A robot's turret may turn a full circle because its end stop is a lever that tips from side to side. The lever sits in a welded bracket on the pedestal; this is the bracket's outer side wall.

Heights are from the pedestal's top:
- Two steel angles are welded against it. Their upright legs are 90 mm high, and their outer faces stand 95 mm to either side of the middle.
- The lever's pin, 20 mm in diameter, is pressed in at 23 mm height, on the middle. It must line up with its hole in the opposite wall. It reaches 14 mm into this one, and its end is chamfered.
- The turret's underside sweeps past at 140 mm.
- Under the turret hangs the striker that tips the lever, down to 96 mm. It is 40 mm thick and tapers to 16 mm over its last 20 mm. It passes between the two walls, its middle never nearer than 26 mm to this one's inner face.
- The pin pushes sideways with up to 25 kN.
- One per robot, 60 a year. Indoors, dusty.

Sixty flat plates a year with one accurate hole call for a laser and a reamer. I choose S355, which welds well to the angles.

The plate is 15 mm thick. The pin fills 14 mm of that, and less its chamfer I count on 10 mm: the hole bears 25,000 / (20 × 10) = 125 MPa, about a third of the steel's yield strength, so it will not be hammered oval. The hole is reamed only after welding, in line with the one opposite; heat would otherwise pull the two out of line and the pin would not press in.

The plate is 190 mm wide, flush with the outer faces of the angles. It is 104 mm high, 14 more than their legs, which gives the upper weld a place to lie and stays 36 mm under the turret. The striker's tip dips 8 mm below the plate's top edge, but at that edge it has tapered to 26 mm and passes 13 mm clear of the plate. The two top corners are rounded to 14 mm.

The model, in build123d:

```python
"""Stop cheek, lying flat: y is the height above the pedestal's top, x = 0 the middle, and the face at z = 0 lies against the angles."""

import math
from collections import namedtuple
from build123d import *

LEAD_IN = 1
EDGE_BREAK = 0.4
PITCH = {3: 0.5, 4: 0.7, 5: 0.8, 6: 1, 8: 1.25, 10: 1.5, 12: 1.75, 16: 2, 20: 2.5, 30: 1.5}
STOP_HALF = 95
STOP_CHEEK = (104, 15)
STOP_PIVOT_H = 23
STOP_PIN = (20, 80)
UP = (0, 0, 1)


def rounded(corners):
    """A face through corners (u, v, radius)."""
    if sum(a[0] * b[1] - a[1] * b[0] for a, b in zip(corners, [*corners[1:], corners[0]])) < 0:
        corners = corners[::-1]
    points, edges, arcs = [Vector(u, v) for u, v, _ in corners], [], []
    for k, (_, _, r) in enumerate(corners):
        here = points[k]
        back, on = (points[k - 1] - here).normalized(), (points[(k + 1) % len(points)] - here).normalized()
        half = math.radians(back.get_angle(on)) / 2
        arcs.append((here + back * (r / math.tan(half)), here + (back + on).normalized() * (r / math.sin(half) - r), here + on * (r / math.tan(half))))
    for k, arc in enumerate(arcs):
        edges.append(Edge.make_line(arcs[k - 1][2], arc[0]))
        if corners[k][2]:
            edges.append(Edge.make_three_point_arc(*arc))
    face = Face(Wire(edges))
    return face if face.normal_at().Z > 0 else -face


def chamfered(points):
    """A half section (r, z) or (r, z, chamfer) as plain points."""
    out = []
    for k, p in enumerate(points):
        for other in (points[k - 1], points[(k + 1) % len(points)]) if len(p) > 2 else ():
            share = p[2] / math.dist(p[:2], other[:2])
            out.append((p[0] + (other[0] - p[0]) * share, p[1] + (other[1] - p[1]) * share))
        out += [p] * (len(p) == 2)
    return out


def turned(points, at=Location()):
    """A half section revolved about z."""
    with BuildPart() as body:
        revolve(Face(Wire.make_polygon([(r, 0, z) for r, z in chamfered(points)])), Axis.Z)
    return body.solid().moved(at)


def ring(bore, d, z0, z1, at=Location()):
    return turned([(bore / 2, z0), (d / 2, z0), (d / 2, z1), (bore / 2, z1)], at)


Cut = namedtuple("Cut", "kind spots d depth inner pitch arc", defaults=[360])


def feature(kind):
    return lambda spots, d, depth, inner=0, pitch=0: Cut(kind, spots if isinstance(spots, list) else [spots], d, depth, inner, pitch or PITCH.get(d))


reamed = feature("ream")


def cutter(cut):
    r, depth = cut.d / 2, cut.depth
    if cut.kind in ("face", "spigot"):
        return ring(cut.inner, cut.d, 0, depth)
    if cut.kind in ("bore", "ground bore"):
        return turned([(0, 0), (r + LEAD_IN, 0), (r, -LEAD_IN), (r, -depth), (0, -depth)])
    if cut.kind == "edge":
        return Solid.revolve(Face(Wire.make_polygon([(r - 2 * depth, 0, depth), (r + depth, 0, -2 * depth), (r + depth, 0, depth)])), cut.arc, Axis.Z)
    if cut.kind == "duct":
        return turned([(0, 0), (r, 0), (r, -depth), (0, -depth - point_of(cut.d))])
    if cut.kind in ("tap", "ream"):
        core, bottom = pilot_hole(cut)
        mouth = [(r + EDGE_BREAK, 0), (r, -EDGE_BREAK)] if cut.kind == "ream" else [(r, 0)]
        return turned([(0, 0), *mouth, (r, -depth), (core / 2, -depth), (core / 2, -bottom), (0, -bottom - point_of(core))])
    return ring(0, cut.d, -depth, 0)


def pilot_hole(cut):
    """Drill and full-diameter depth under a thread or a reamed hole."""
    if cut.kind == "ream":
        return cut.d - 0.2, cut.depth + 0.5
    return round(cut.d - cut.pitch + 0.01, 1), cut.depth + 3 * cut.pitch


def point_of(drill):
    return drill / 2 / math.tan(math.radians(59))


def machine(cuts):
    add([tool.moved(at) for cut in cuts for tool in [cutter(cut)] for at in cut.spots], mode=Mode.SUBTRACT)


STOP_CHEEK_CUTS = [reamed(Location((0, STOP_PIVOT_H, STOP_CHEEK[1])), STOP_PIN[0], STOP_CHEEK[1] + 1)]


def stop_cheek_face():
    return rounded([(-STOP_HALF, 0, 0), (STOP_HALF, 0, 0), (STOP_HALF, STOP_CHEEK[0], 14), (-STOP_HALF, STOP_CHEEK[0], 14)])


face = stop_cheek_face()
t = STOP_CHEEK[1]
cuts = STOP_CHEEK_CUTS
edge = 0

with BuildPart() as part:
    extrude(face, t, dir=UP)
    if edge:
        chamfer([e for flat in part.faces().filter_by(Plane.XY) for e in flat.outer_wire().edges()], edge)
    if cuts:
        machine(cuts)

result = part.part
```
